A motor controller inside a drone's fuselage gives off about 20 W in cruise, and this part must pass that heat to the airstream outside, which moves at 23 m/s. It closes a recess of 76.8 x 38.8 mm in the fuselage's flank, whose long side lies along the stream. From the recess's centre, M3 threaded seats lie at ±33.5 mm along and ±13 mm across.

The controller measures 54 x 26 x 13 mm and bears on the inner face through a 57 x 29 mm window; it has two tapped M3 holes at ±20 mm along the centre line. All screws must be reached from outside. Rain strikes the part. One per aircraft makes twenty a year.

Twenty pieces don't justify an extrusion die, so I mill the sink from 6061 aluminium and anodise it black. The base is 76 x 38 x 2.5 mm, which leaves a 0.4 mm gap round it in the recess.

Six fins run along the stream, each 58 mm long, 6.5 mm high and 1.5 mm thick. With the base they offer about 74 cm². At 23 m/s I expect some 67 W/m²K, so 20 W warms the sink about 40 K above the air. That is an estimate to be measured.

The screws set the fin layout. The middle gap is 9 mm, so the heads of the controller's two screws fit between the fins; the other gaps are 5 mm, wide enough for a sturdy cutter. The fins stop 29 mm from the centre, which leaves the four corner screws clear. The inner face stays flat so that the controller touches it over its whole length.

Metal on nylon alone doesn't keep rain out: water would creep through the 0.4 mm gap and under the rim, or past the controller's two screws, to the live controller. So I bed the sink on an unbroken 1 mm bead of neutral-cure silicone, laid on the recess's floor round the window and inside the four corner screws, where the narrowest strip is about 3 mm wide. The heads of the controller's two screws get a dab underneath. A thin film of petroleum jelly on the sink's rim keeps the bead from sticking to it, so the sink still comes off. I draw the corner screws down lightly at first, and fully once the bead has cured.

CAD program (OpenSCAD, mm):

```openscad
// Heat sink.

$fn = 96;

clear_3 = 3.4;  // clearance hole
sink_l = 76;
sink_w = 38;
sink_base = 2.5;
sink_h = 9;
fin_l = 58;
fin_t = 1.5;
fins_y = [5.25, 11.75, 18.25];
sink_holes = [for (x = [-33.5, 33.5], y = [-13, 13]) [x, y]];
esc_pitch = 40;  // the controller's two screws, which take silicone under their heads against rain
eps = 0.01;

module base() {
    linear_extrude(sink_base)
        difference() {
            square([sink_l, sink_w], center = true);
            for (p = concat(sink_holes, [[-esc_pitch / 2, 0], [esc_pitch / 2, 0]]))
                translate(p)
                    circle(d = clear_3);
        }
}

module fins() {
    translate([0, 0, sink_base - eps])
        linear_extrude(sink_h - sink_base + eps)
            for (y = fins_y, side = [-1, 1])
                translate([0, side * y])
                    square([fin_l, fin_t], center = true);
}

union() {
    base();
    fins();
}
```
